Cable channels on a machine's base need a cover that comes off by hand, without tools, and stays on while the machine shakes. 300 covers a year.

The channel is aluminium, 830 mm long, 40 mm wide outside and 30 mm high, with 1.5 mm walls. Measured from its centreline and down from its top edge, each wall's inner face stands at 18.3 mm at the top, 17.9 mm from 1 to 2 mm down, and 18.5 mm from 2.6 mm down. The tall walls can spring outward by half a millimetre each. Rubber grommets and edge trims inside reach up to 5 mm below the top edge. One wall has a notch 72 mm wide, open at the top, where two cable bundles leave with 16 mm between them. Beyond each end of the channel, a sloping block on the base stops a cover that has slid about 19 mm. The cover carries no load. Indoors, some dust.

The channel's walls narrow near the top, so the lid can snap behind that lip and needs no screws. An extruded 6063 strip carries the snap along its whole length and only has to be sawn to 830 mm.

The top is 40 mm wide and 2 mm thick, flush with the channel's sides. Two legs reach 4.5 mm down, which stays 0.5 mm clear of the grommets. Each leg has a barb at 18.35 mm from the centreline, so it catches 0.45 mm behind the 17.9 mm lip and still has 0.15 mm of room in the recess below.

The legs are 1.4 mm thick and too short to bend that far. The channel's tall walls give instead. Below the barb the leg tapers to 17.6 mm, which leads it in as the lid is pressed down. The flush top gives no grip, so the lid is lifted off with a finger under its leg at the notch, between the cables.

The snap holds the lid down, but not endways. With 0.1 mm of play at each side it can creep as the machine shakes, until a block stops it. That bares up to 19 mm of the channel at the other end, but the lid stays on.

The model, in build123d:

```python
"""Duct lid."""

from build123d import *

DUCT_L = 830
DUCT_W = 40
DUCT_LID_T = 2
DUCT_LID_HALF = [(DUCT_W / 2, DUCT_LID_T), (DUCT_W / 2, 0), (DUCT_W / 2 - 2.2, 0), (DUCT_W / 2 - 2.2, -2.1), (DUCT_W / 2 - 1.65, -2.65),
                 (DUCT_W / 2 - 2.4, -4.5), (DUCT_W / 2 - 3.6, -4.5), (DUCT_W / 2 - 3.6, 0)]


def both_sides(half):
    return half + [(-x, y) for x, y in half[::-1]]


def outline(plane, points):
    with BuildSketch(plane) as sketch:
        Polygon(*points, align=None)
    return sketch.sketch


with BuildPart() as lid:
    extrude(outline(Plane.YZ, both_sides(DUCT_LID_HALF)), amount=DUCT_L / 2, both=True)

result = lid.part
```
